Close the front of a small underwater thruster motor. Datum: the motor's axis, with y aft.

The motor cup's mouth is at y = 168, with a bore of 28.8 mm. The stator inside is 28 mm across with a 15 mm bore. Its front face is at y = 170, and your part has to hold it there.

Your part also carries the front shaft bush: 5.5 mm outside once pressed in (it is sold a little oversize), 3.25 mm long behind a 9.5 mm flange that lies at y = 168 to 168.75, on the motor's side. The propeller's thrust, about 3 N forward, arrives on that flange. The propeller's hub ends at y = 163 and turns.

Two 2.2 mm screws enter the cup at 19 mm from the axis, opposite each other. Water flows past the motor and seeps into it along the shaft, so the rotor and its bushes run wet. 40,000 a year.

Three jobs meet here: clamping the stator, centring the bush and passing 3 N of thrust to two screws. One ASA moulding does all three.

A 2.5 mm disc, 32.4 mm across, seats on the cup's mouth. From it a ring reaches 2 mm into the cup and stops at y = 170, against the stator's face. The ring tapers from 28.6 to 27.6 mm, so it finds the 28.8 mm bore by itself and leaves the tool easily.

The bush needs more length than the disc offers. A small collar on the front brings its seat to 3.7 mm and ends at y = 164.3, which leaves 1.3 mm to the propeller. Thrust pushes the bush's flange against the disc, so the press fit does not carry it.

Two rounded ears take the screws through 2.5 mm holes.

The model, in OpenSCAD:

```openscad
// Motor cap.

$fn = 96;

SIDES = [1, -1];  // the two ears, at +z and -z
THIN = 2.5;
CLEAR = 2.5;
CUP_Y = 168;
STATOR_Y = 170;
STATOR_D = 28;
CAP_SCREW_R = 19;
BUSH_SEAT = 5.5;

face = CUP_Y - THIN;
eps = 0.01;

module block(length, wide, high, radius) {
    linear_extrude(length)
        offset(r = radius) offset(delta = -radius)
            square([wide, high], center = true);
}

// points (radius, along the axis)
module cap() {
    rotate_extrude()
        polygon([
            [BUSH_SEAT / 2, CUP_Y],
            [12, CUP_Y],
            [12.2, STATOR_Y],
            [13.8, STATOR_Y],
            [STATOR_D / 2 + 0.3, CUP_Y],
            [16.2, CUP_Y],
            [16.2, face + 1],
            [15.2, face],
            [5.2, face],
            [4.8, face - 1.2],
            [BUSH_SEAT / 2, face - 1.2]
        ]);
}

rotate([-90, 0, 0])
    difference() {
        union() {
            cap();
            for (s = SIDES)
                translate([0, -s * (CAP_SCREW_R - 2), face])
                    block(THIN, 5.8, 9.8, 2.8);
        }
        for (s = SIDES)
            translate([0, -s * CAP_SCREW_R, face - eps])
                cylinder(h = THIN + 2 * eps, d = CLEAR);
    }
```
